Under a fixed 50 mm square post, a caster's leg swivels on an upright 25 mm stem. The stem's lower bearing sits flush with the post's end; its inner ring has a 25 mm bore and is 28.8 mm across, and its seal begins just outside that. Below it, the turning leg ends in a plate 50 mm square. A piece round the stem must carry the plate's upward push, about 360 N with bumps, into the inner ring alone. It must also keep at least 10 mm between plate and post, so that clods don't jam the swivel. It turns with the stem, in mud and water, and 40 are wanted a year.

This is a plain sleeve, so I turn it from 30 mm bar: bored, parted off and faced to length. It sits in the mud right under a bearing, and 303 stainless resists rust and cuts freely.

The inner ring sets the outside. At 28.5 mm the collar stays just inside the ring's edge and clear of the seal. The bore is 25.2, so it slips over the stem by hand.

I make it 12 mm long, which keeps the plate 2 mm further from the post than asked. The load hardly matters: 360 N on the 55 mm² left between the end's lead-ins is 6.5 MPa. The edges have 0.5 mm lead-ins.

The part in FreeCAD (millimetres):

```python
"""Stem collar."""

import FreeCAD as App
import Part
from FreeCAD import Vector

LEAD_IN = 0.5
COLLAR_OUT, COLLAR_BORE = [(28.5, -12, 0)], [(25.2, -12, 0)]


def stepped(steps, side=1):
    """The (r, z) line of a row of (diameter, from, to) steps, with a lead-in on each outer corner; side -1 for a bore."""
    line = []
    for k, (d, z0, z1) in enumerate(steps):
        r, c = d / 2, LEAD_IN
        before = k == 0 or side * (d - steps[k - 1][0]) > 4 * c
        after = k == len(steps) - 1 or side * (d - steps[k + 1][0]) > 4 * c
        line += [(r - side * c, z0), (r, z0 + c)] if before else [(r, z0)]
        line += [(r, z1 - c), (r - side * c, z1)] if after else [(r, z1)]
    return line


def half_section(outside, bore=None):
    """What is revolved about z for a turned piece."""
    inside = stepped(bore, -1)[::-1] if bore else [(0, outside[-1][2]), (0, outside[0][1])]
    points = [Vector(r, 0, z) for r, z in stepped(outside) + inside]
    return Part.Face(Part.makePolygon(points + [points[0]]))


collar = half_section(COLLAR_OUT, COLLAR_BORE).revolve(Vector(0, 0, 0), Vector(0, 0, 1), 360)

result = collar
Part.show(result)
```
